- Load-carrying disc hidden in the wall cover of a swing-arm lamp.
- Datum: its centre; seen from the front, x runs to the right and y straight down.
- Two M10 threaded tails from the arm's pivot pass through at y = ±19 and are nutted behind.
- It hangs on two M4 studs at x = ±40, and is backed by spacers there and by two upright rests, which touch it over a width of 26 mm, out to y = ±45.
- Worst load: 40 N down, 465 mm in front. That is 18.6 N m, or about 490 N of pull on one tail and as much push on the other.
- It also carries an M4 earth stud at (-18, 0) and an M3 stud for a cable clamp at (30, 25). Their heads must lie flush, since a thin cover is clamped on the front.
- Room: 104 mm of flat inside the cover.
- Dry indoor use, 20,000 a year.

A pull and a push of 490 N, 38 mm apart, bend this disc between its studs and the lower rest. I use S355, 3 mm thick, and estimate about 160 MPa against a yield of 355. Bending stress falls with the square of thickness, so 1 mm sheet would see nine times as much and fail.

At 100 mm across it covers the whole contact width of both rests, which ends 46.8 mm from the centre, and it fits the flat of the cover.

The holes are 10.5 mm for the tails and 4.5 mm for the hanging studs. The 4 mm and 3 mm holes take self-clinching studs, whose heads sink flush into the sheet.

One stroke of a compound die cuts outline and holes together, which keeps them true to each other. The disc is then tumbled and zinc plated, which leaves it conductive for the earth stud.

The model, in CadQuery:

```python
"""Stiffener."""

import cadquery as cq

BARREL_PITCH = 19
STUD_X, STUD_D, STUD_HOLE = 40, 4, 4.5
TAIL_HOLE = 10.5
STIFFENER_D, STIFFENER_T = 100, 3
EARTH_X, SMALL_STUD_D = -18, 3
CLIP_X = 22
CLIP_Y = 25
CLIP_REACH = 8
GRIP_STUD = (CLIP_X + CLIP_REACH, CLIP_Y)

result = (
    cq.Workplane("XY")
    .circle(STIFFENER_D / 2)
    .pushPoints([(0, -BARREL_PITCH), (0, BARREL_PITCH)])
    .circle(TAIL_HOLE / 2)
    .pushPoints([(-STUD_X, 0), (STUD_X, 0)])
    .circle(STUD_HOLE / 2)
    .pushPoints([(EARTH_X, 0)])
    .circle(STUD_D / 2)
    .pushPoints([GRIP_STUD])
    .circle(SMALL_STUD_D / 2)
    .extrude(STIFFENER_T)
)
```
